- What it is for: grip and a little cushioning on a small indoor robot that has no springs and turns by skidding its wheels sideways.
- Rolling diameter 65 mm, which sets the robot's speed; up to 80 rpm.
- Measured from the axle and the wheel's middle plane (z = 0), the rigid rim offers, on both sides, a bead seat of 48.4 mm diameter from |z| 8.6 to 11.0, an inner rib of 50.8 mm from 7.4 to 8.6, and an outer lip of 53 mm from 11.0 to 13.5. Between the inner ribs its floor is 48.4 mm.
- A fixed plate edge lies at z -17.5.
- Load: 4.2 N down, 2.7 N sideways while turning.
- Hard floors, dust, short carpet.
- Students fit it by hand, without glue.
- 12,000 a year, cheap.

With only 4.2 N on it, a solid tyre would hardly give. I make it hollow: a 2.2 mm wall under the tread grooves, over an air space 5.4 mm high. Natural rubber grips well and stretches far enough to fit by hand.

The bead bore is 47.2 mm, 1.2 mm under its seat, so the tyre clamps itself on. Going over the 53 mm lip stretches it by about 12%. Each bead is 2.3 mm wide and drops between lip and rib, which hold it against the side force of a turn.

The tyre is 27 mm wide and stays 4 mm clear of the plate edge. The tread has six rows of thirty blocks, 0.7 mm high, parted by grooves that give dust somewhere to go. The crown is 0.3 mm.

It is moulded round a loose core. Four tread segments draw off outward, because the grooves would lock a mould that opens along the axle. The free beads are then peeled over the core.

The part in CadQuery (millimetres):

```python
"""Tyre."""

import math
import cadquery as cq

WHEEL_D = 65
WHEEL_W = 27
LIP_D = 53
LIP_W = 2.5
BORE_D = 44.4
RIM_WALL = 2
BEAD_W = 2.4
TYRE_WALL = 2.2
TYRE_STRETCH = 1.2  # the bore is so much under the rim's seat
CROWN = 0.3
SHOULDER_R = 1.5
TREAD_DEPTH = 0.7
TREAD_PITCHES = 30
TREAD_W = 25.6
TREAD_ROWS, ROW_PITCH = 6, 4.2
RING_GROOVE_W = 1.3
CROSS_GROOVE_W = 1.7
CROSS_GROOVE = [(1.2, -14), (-0.9, -4.2), (-0.9, -0.3), (0.9, 0.3), (0.9, 4.2), (-1.2, 14)]  # (round the tyre, along the axle)
SEAT_R = BORE_D / 2 + RIM_WALL  # where the tyre's beads sit


def tyre_section(inset):
    """Solid half section over the tread blocks, or so much lower."""
    r, half = WHEEL_D / 2 - inset, WHEEL_W / 2
    return (
        cq.Sketch()
        .arc((r - CROWN, -half), (r, 0.0), (r - CROWN, half))
        .segment((0.0, half))
        .segment((0.0, -half))
        .close()
        .assemble()
        .vertices(">X")
        .fillet(SHOULDER_R)
        .reset()
    )


def tyre_hollow():
    """Half section of all that lies inside the tyre: the rim's room and the air chamber."""
    half, lip = WHEEL_W / 2, WHEEL_W / 2 - LIP_W
    bore, roof = SEAT_R - TYRE_STRETCH / 2, WHEEL_D / 2 - TREAD_DEPTH - TYRE_WALL
    side = [(bore, lip - BEAD_W + 0.1), (bore, lip), (LIP_D / 2, lip + 0.2), (LIP_D / 2 + 0.4, half), (LIP_D / 2 + 0.4, half + 1), (0, half + 1)]
    chamber = [(roof - CROWN / 2, half - TYRE_WALL), (LIP_D / 2 + 1.9, half - TYRE_WALL), (LIP_D / 2 + 0.9, lip - BEAD_W + 0.1)]
    points = chamber + side + [(r, -z) for r, z in (chamber + side)[::-1]]
    section = cq.Sketch().arc(points[-1], (roof, 0.0), points[0])
    for point in points[1:]:
        section = section.segment(point)
    corners = cq.selectors.BoxSelector((LIP_D / 2 + 0.5, -half, -1), (WHEEL_D, half, 1))
    return section.assemble().vertices(corners).fillet(0.5).reset()


def revolved(section):
    """A half section turned round the axle."""
    return cq.Workplane("XZ").placeSketch(section).revolve(360, (0, 0, 0), (0, 1, 0))


def tread_blocks():
    """One pitch of the tread: six blocks between two wavy cross grooves, rooted in the carcass."""
    half = (math.pi * WHEEL_D / TREAD_PITCHES - CROSS_GROOVE_W) / 2
    grooves = [(WHEEL_D / 2, (i - (TREAD_ROWS - 2) / 2) * ROW_PITCH) for i in range(TREAD_ROWS - 1)]
    section = (
        tyre_section(0)
        .push(grooves)
        .rect(WHEEL_D, RING_GROOVE_W, mode="s")
        .reset()
        .push([(WHEEL_D / 2, 0.0)])
        .rect(2 * TREAD_DEPTH + TYRE_WALL + CROWN, TREAD_W, mode="i")
        .reset()
    )
    pitch = (
        cq.Workplane("YZ")
        .polyline([(y + half, z) for y, z in CROSS_GROOVE] + [(y - half, z) for y, z in CROSS_GROOVE[::-1]])
        .close()
        .extrude(WHEEL_D)
    )
    return revolved(section).intersect(pitch)


carcass = revolved(tyre_section(TREAD_DEPTH)).cut(revolved(tyre_hollow()))

blocks = tread_blocks().solids().vals()
tread = cq.Compound.makeCompound(
    [
        block.moved(cq.Location((0, 0, 0), (0, 0, 1), (i + 0.5) * 360 / TREAD_PITCHES))
        for i in range(TREAD_PITCHES)
        for block in blocks
    ]
)

result = carcass.union(cq.Workplane(obj=tread))
```
